A drone's rear landing bow is bolted to two metal blocks low in its pod. A bulkhead holds the blocks' front ends; this part holds their rear ends and passes the landing load into the pod's shell. A level touchdown puts about 0.75 kN upward into it.

Heights are from the ground and x from the centreline. The blocks end in one plane across the pod, each with two M4 threads at height 185 mm: x = 26 and 42 on one side, -26 and -42 on the other. Just behind that plane the shell's inside is a rounded trough, lowest at 169 mm and 189 mm wide at height 210 mm. At that height it narrows rearward by 0.13 mm a side for each millimetre. The shell is 1.6 mm PET, with a 4 mm drain hole at x = 14, 18 mm ahead of the blocks' end plane, and another 12 mm behind it. Two 7 mm longerons pass overhead at height 232 mm, x = ±42. The bay can be damp and oily. Yearly need: 100.

The load enters at four screws and leaves along a curved edge, so a flat web that fills the bottom of the trough is the direct answer. I cut it by laser from 6 mm birch plywood, which takes glue well but needs varnish against damp and oil.

At 0.75 kN each screw presses on 4 x 6 mm of wood with about 8 MPa, which birch ply carries. The curved edge is roughly 215 mm long, so its glue sees about 0.6 MPa on average. But the load lifts the web off the trough's floor, which is thin and bends. The sides are steeper than 45 degrees only over their top 17 mm. If these alone carry it, their glue sees about 3.7 MPa in shear. Epoxy holds a few MPa at best on PET, even roughened and cleaned, so the web's 6 mm edge is not enough by itself. Roughen and clean the shell, and up each side run a fillet of thickened epoxy along both faces of the web, 8 mm wide on the shell. The bond there is then 22 mm wide and sees about 1 MPa.

The top is straight at height 210 mm. That leaves about 23 mm of wood above the screw holes and keeps clear of the longerons. There are no lightening holes.

A laser cuts a square edge, but the shell tapers. I size the outline for the narrower rear face and cut it 0.12 mm full, so the rear edge seats firmly and a thin wedge of glue fills the gap ahead of it. The four holes are 4.5 mm, which gives the screws some room to find their threads.

The part in FreeCAD (millimetres):

```python
"""Rear gear frame. The pod tapers here, so the frame is cut full: its rear edge seats, and a wedge of glue fills the rest.

x is from the centreline, y runs rearward and z is up from the ground; the blocks end at y = 218, where the frame's front face lies.
"""

import math
import FreeCAD as App
import Part
from FreeCAD import Vector

BOND = 0.12
THICK_PLY = 6
CLEAR = {3: 3.4, 4: 4.5, 5: 5.5, 6: 6.6}  # ISO 273 medium
POD_WALL = 1.6
POD = [(-930, 10, 235, 255, 245, 2), (-923, 27, 218, 268, 245, 2), (-900, 50, 198, 288, 245, 2.1), (-850, 78, 176, 325, 247, 2.2),
       (-750, 107, 158, 367, 252, 2.3), (-650, 120, 154, 383, 256, 2.3), (-540, 125, 156, 381, 258, 2.4), (-400, 125, 160, 362, 260, 2.5),
       (-260, 122, 164, 345, 262, 2.6), (-160, 120, 165, 352, 264, 2.7), (-20, 118, 165, 378, 266, 2.8), (120, 114, 165, 375, 269, 2.8),
       (230, 106, 168, 344, 274, 2.7), (295, 95, 187, 348, 280, 2.6), (350, 80, 212, 348, 287, 2.4), (380, 71, 227, 348, 291, 2.3)]
REAR_FRAME_Y = 176
GEAR_BLOCK = (26, 36, 14)
GEAR_BLOCK_Z = 178
GEAR_BOLTS = (68, 20)
GEAR_BLOCK_SCREWS = 16
GEAR_FRAME_TOP = 210
Y = Vector(0, 1, 0)


def row_at(rows, y):
    """The section at y, on a smooth curve through the rows that never overshoots them."""
    rates = [[(v - u) / (b[0] - a[0]) for u, v in zip(a, b)] for a, b in zip(rows, rows[1:])]
    slopes = [rates[0], *([2 * p * q / (p + q) if p * q > 0 else 0 for p, q in zip(a, b)] for a, b in zip(rates, rates[1:])), rates[-1]]
    k = min(max(sum(r[0] <= y for r in rows) - 1, 0), len(rows) - 2)
    h = rows[k + 1][0] - rows[k][0]
    t = (y - rows[k][0]) / h
    return [(1 + 2 * t) * (1 - t) ** 2 * a + t * (1 - t) ** 2 * h * p + t * t * (3 - 2 * t) * b + t * t * (t - 1) * h * q
            for a, b, p, q in zip(rows[k], rows[k + 1], slopes[k], slopes[k + 1])]


def inset_row(rows, y, wall):
    """The section at y of the surface that lies a wall further in."""
    row, after = row_at(rows, y), row_at(rows, y + 0.1)
    moved = [v + way * wall * math.hypot(1, (w - v) / 0.1) for v, w, way in zip(row[1:4], after[1:4], (-1, 1, -1))]
    return (y, *moved, *row[4:])


def section_point(row, angle):
    """The point of a section on the ray at that angle (0 is port, 90 the top)."""
    y, half, low, high, mid, full = row
    c, s = math.cos(math.radians(angle)), math.sin(math.radians(angle))
    r = (abs(c) ** full + abs(s) ** full) ** (-1 / full)
    return Vector(half * r * c, y, mid + (high - mid if s > 0 else mid - low) * r * s)


def section(row):
    """The whole outline of a section, as a closed curve from the bottom with a parameter step of 1 per 15 degrees."""
    curve = Part.BSplineCurve()
    curve.interpolate(Points=[section_point(row, a) for a in range(-90, 270, 15)], PeriodicFlag=True,
                      Parameters=[float(k) for k in range(25)])
    return curve


def parameter_at(curve, z, below, above):
    """The parameter where the curve crosses the height z, between one below it and one above it."""
    for _ in range(50):
        middle = (below + above) / 2
        if curve.value(middle).z < z:
            below = middle
        else:
            above = middle
    return (below + above) / 2


def inside_of(rows, y0, y1, wall, top):
    """A flat outline at y0, cut off at the height top, that stays a wall inside the body as far as y1."""
    a, b = inset_row(rows, y0, wall), inset_row(rows, y1, wall)
    curve = section((y0, min(a[1], b[1]), max(a[2], b[2]), min(a[3], b[3]), min(a, b, key=lambda row: row[1])[4], min(a[5], b[5])))
    port = parameter_at(curve, top, 0.0, 6.0)
    starboard = parameter_at(curve, top, 24.0, 18.0)
    # one edge from starboard through the bottom to port
    curve.segment(starboard, port + 24)
    across = Part.LineSegment(curve.EndPoint, curve.StartPoint)
    return Part.Wire([curve.toShape(), across.toShape()])


GEAR_FRAME_SCREWS = [((k * GEAR_BOLTS[0] + j * GEAR_BLOCK_SCREWS) / 2, GEAR_BLOCK_Z + GEAR_BLOCK[2] / 2) for k in (-1, 1) for j in (-1, 1)]
y = REAR_FRAME_Y + THICK_PLY + GEAR_BLOCK[1]
holes = [(GEAR_FRAME_SCREWS, 4)]
top = GEAR_FRAME_TOP
thick = THICK_PLY
bond = -BOND

wires = [inside_of(POD, y, y + thick, POD_WALL + bond, top)]
for points, size in holes:
    for x, z in points:
        wires.append(Part.Wire([Part.Circle(Vector(x, y, z), Y, CLEAR[size] / 2).toShape()]))
frame = Part.Face(wires, "Part::FaceMakerBullseye").extrude(Y * thick)

result = frame
Part.show(result)
```
